Under a stirring head, a sheet guard stands on both sides of a spinning shaft to keep flasks off it. This part forms the guard's right wall and ties the guard's floor up to the head.

Datum: the shaft's axis at the head's underside; x to the right, y to the rear.

- Head: two M3 threads at (18.5, -7) and (18.5, 17), screwed from below.
- Guard floor: it ends in an upright lug of 1 mm stainless, x = 11 to 12, y = -14 to 24, with its top edge 88 mm below the datum. The joint must be smooth, without a crevice.
- A heater flange begins at x = 24.5.
- Stirred water must pass through the wall.
- Water to 100 °C, detergent, ethanol.
- 2,000 pieces a year.

The lug fixes the wall's plane, width and thickness, so I use the same 1 mm stainless 304, 38 mm wide. Butt-welded edge to edge, the two sheets make one smooth wall with no lap to trap dirt.

It is laser-cut and has a single fold. The flange at the top runs out to x = 23.5, 1 mm short of the heater flange, with two 3.4 mm holes for the screws. Their heads stay clear of the bend.

Two flow holes, 22 mm across, are centred 27 and 54 mm down. They leave 8 mm of metal at each side. A third at the same pitch would reach past the lower edge and cut into the weld, so there is none. A 22 mm hole is also easy to wipe.

After welding, the part is passivated together with the guard.

The model, in build123d:

```python
"""Guard stay. The origin is at the head's underside, 12 mm behind the shaft's axis: y here is the brief's y less 12."""

from build123d import *

SHEET = 1.0
CLEAR = {3: 3.4, 4: 4.5}
GUARD_RIGHT = 11
GUARD_DEPTH = 100
GUARD_FLANGE = 12.5
GUARD_STEP = -26
GUARD_REAR = 12
GUARD_HOLE = 22
GUARD_PITCH = 27
GUARD_ROWS = 3
GUARD_LUG = 12  # the right wall is butt-welded to this lug, as the brake can't fold so deep a U
GUARD_SCREWS = [(-39.5, -34), (-39.5, 5), (18.5, -19), (18.5, 5)]
RIGHT = (1, 0, 0)


def strip(points, t, radii={}):
    """Section of a folded sheet: one face runs through the points and the metal lies to its left.
    Inside radii are one thickness, except at the corners named in radii."""
    face = [Vector(p) for p in points]
    left = [(b - a).normalized().rotate(Axis.Z, 90) for a, b in zip(face, face[1:])]
    back = [p + (a + b) * (t / (1 + a.dot(b))) for p, a, b in zip(face, [left[0], *left], [*left, left[-1]])]
    with BuildSketch() as section:
        Polygon(*face, *back[::-1], align=None)
        for k in range(1, len(face) - 1):
            inside, outside = (back[k], face[k]) if left[k - 1].cross(left[k]).Z > 0 else (face[k], back[k])
            fillet(section.vertices().sort_by_distance(inside)[0], radii.get(k, t))
            fillet(section.vertices().sort_by_distance(outside)[0], radii.get(k, t) + t)
    return section.sketch


def facing(at, way):
    """The place of a part whose z axis points that way."""
    return Plane(at, z_dir=way).location


def wall_holes(x, *ys):
    """The places of the flow holes in a wall of the guard."""
    return [facing((x, y, -(k + 1) * GUARD_PITCH), RIGHT) for y in ys for k in range(GUARD_ROWS)]


t, x = SHEET, GUARD_RIGHT
with BuildPart() as stay:
    with BuildSketch(Plane.XZ.offset(-GUARD_STEP)):
        add(strip([(x + GUARD_FLANGE, 0), (x, 0), (x, GUARD_LUG - GUARD_DEPTH)], t))
    extrude(amount=GUARD_STEP - GUARD_REAR)
    with Locations(wall_holes(x, (GUARD_STEP + GUARD_REAR) / 2)[:-1]):
        Hole(GUARD_HOLE / 2)
    with Locations(GUARD_SCREWS[2:]):
        Hole(CLEAR[3] / 2)

result = stay.part
```
